We need the piece that stands between a welding positioner's foot and a concrete floor. Take the levelling screw's axis at floor level as the datum. The screw is an M12, vertical, with a flat tip 11 mm across that must not wander off while someone levels the machine. It hangs in a steel foot bar whose underside ends up about 18 mm above the floor. The bar reaches 60 mm to either side of the screw, 25 mm past it outwards, and carries on inwards under the machine.

Worst loads in a hard stop are 7 kN down through the screw and 3.3 kN up. The screw only pushes, so after levelling the bar has to be secured to your piece for good. The installers carry M12 floor anchors and drill with the machine in place. We use 360 a year, indoors, among weld spatter.

The pad spreads 7 kN over concrete and holds the foot down. It is S235, because the foot bar can then be shimmed and welded to it on site. It is laser-cut from 15.88 mm plate, which leaves about 2 mm under the bar for levelling.

At 200 x 80 mm it presses on the floor with 7,000 / 16,000 = 0.44 MPa. Bending under the screw is about 3,500 N x 50 mm / (80 x 13.9² / 6) = 68 MPa, well inside the steel's yield.

The two 14 mm anchor holes lie 80 mm either side of the screw. That is 20 mm outside the bar's edge, so an M12 nut and washer clear it and a drill can get in from above. A milled seat, 13 mm across and 2 mm deep, keeps the screw's tip in the middle. The tip presses on it with 7,000 / 95 = 74 MPa.

The part in CadQuery (millimetres):

```python
"""Floor pad."""

import cadquery as cq

PLATE_16 = 15.88
PAD_L, PAD_W, PAD_R = 200, 80, 5
PAD_SEAT_D, PAD_SEAT_DEPTH = 13, 2  # takes the levelling screw's tip
ANCHOR_D, ANCHOR_X = 14, 80  # for M12 floor anchors, which are set on site

pad = (
    cq.Workplane("XY")
    .rect(PAD_L, PAD_W)
    .extrude(PLATE_16)
    .edges("|Z")
    .fillet(PAD_R)
)
pad = (
    pad.faces(">Z")
    .workplane(origin=(0, 0, PLATE_16))
    .pushPoints([(ANCHOR_X, 0), (-ANCHOR_X, 0)])
    .hole(ANCHOR_D)
)
pad = (
    pad.faces(">Z")
    .workplane(origin=(0, 0, PLATE_16))
    .hole(PAD_SEAT_D, PAD_SEAT_DEPTH)
)

result = pad
```
